Two jobs meet in this part of a centrifuge rotor: it is the nut that squeezes a disc spring with 11 kN, and it keeps the rotor's fixing screw captive. With the spring's top as zero, the stem's M24 × 1.5 thread reaches up to 25.2 mm. The spring touches close round the thread, and its collar has a 55 mm cup whose rim stands 6.7 mm up. The screw's 13 mm body turns and slides on the axis. A 16.5 mm ring on it has its top at 16.2 mm when tight, and must rise 12 mm and then be stopped. The knob's underside comes down to 35.2 mm. The part is tightened with a spanner once, at the factory, and then meets ethanol and steam. 600 a year.

The brief asks for a nut with a roof. Turned 303 stainless machines easily, resists the cleaning and gives a hard face for the spring.

A 53 mm flange, 3.5 mm thick, presses the spring and clears the cup by 1 mm all round. Above it a 36 mm hexagon stands well out of the cup for the spanner. The M24 thread runs over the stem's whole 25 mm, so 11 kN loads it lightly.

The roof's underside is at 28.2 mm: 16.2 for the ring plus its 12 mm rise. Its 13.2 mm hole passes the 13 mm body but stops the 16.5 mm ring. The top is at 32 mm, 3.2 mm under the knob.

A 3 mm relief lets the threading tool run out. Beside the outer neck it leaves a wall of only 1.3 mm. I accept that, because the clamp force stays in the thread below and this wall only stops the loose screw.

The model, in build123d:

```python
"""Housing."""

from functools import cache
from build123d import *

PIVOT_Z = 87
BREAK = 0.5  # the usual chamfer
YOKE_H = 60
STEM_THREAD = 24
CHAMBER_Z = 135
COLLAR_Z = PIVOT_Z + YOKE_H / 2
CUP_Z = 7.5
DISC_H = 3.3
HOUSING_Z, FLANGE_D, FLANGE_H = COLLAR_Z + CUP_Z + DISC_H, 53, 3.5
HEX_AF = 36
HEX_D = 41
HEX_Z = 25
CROWN_D, CROWN_Z, NECK_D, NECK_H = 29, 32, 27, 2
TRAVEL = 12
RING_H = 9
ROOF_Z, ROOF_D, RELIEF_D, RELIEF_W = CHAMBER_Z + RING_H + TRAVEL - HOUSING_Z, 13.2, 24.4, 3
HOUSING_OUTSIDE = [(ROOF_D / 2, CROWN_Z), (CROWN_D / 2, CROWN_Z, 2), (CROWN_D / 2, HEX_Z), (HEX_AF / 2 - BREAK, HEX_Z),
                   (HEX_D / 2, HEX_Z - 2.5), (HEX_D / 2, FLANGE_H), (FLANGE_D / 2, FLANGE_H), (FLANGE_D / 2, 0)]
UP = (Align.CENTER, Align.CENTER, Align.MIN)


def rounded(corners):
    """A face from its corners, (x, y) or (x, y, radius)."""
    with BuildSketch(mode=Mode.PRIVATE) as face:
        Polygon(*[corner[:2] for corner in corners], align=None)
        for x, y, *radius in corners:
            if radius:
                fillet(face.vertices().sort_by_distance((x, y))[0], *radius)
    return face.face()


@cache
def make_housing():
    with BuildPart() as housing:
        with BuildSketch(Plane.XZ):
            add(rounded([*HOUSING_OUTSIDE, (ROOF_D / 2, 0)]))
            with Locations((NECK_D / 2, HEX_Z)):
                Rectangle(CROWN_D, NECK_H, align=Align.MIN, mode=Mode.SUBTRACT)
        revolve(axis=Axis.Z)
        Hole(STEM_THREAD / 2, ROOF_Z)
        with Locations((0, 0, ROOF_Z - RELIEF_W)):
            Cylinder(RELIEF_D / 2, RELIEF_W, align=UP, mode=Mode.SUBTRACT)
        with BuildSketch(Plane.XY.offset(FLANGE_H)):
            Circle(FLANGE_D / 2)
            RegularPolygon(HEX_AF / 2, 6, major_radius=False, mode=Mode.SUBTRACT)
        extrude(amount=HEX_Z, mode=Mode.SUBTRACT)
    return housing.part


result = make_housing()
```
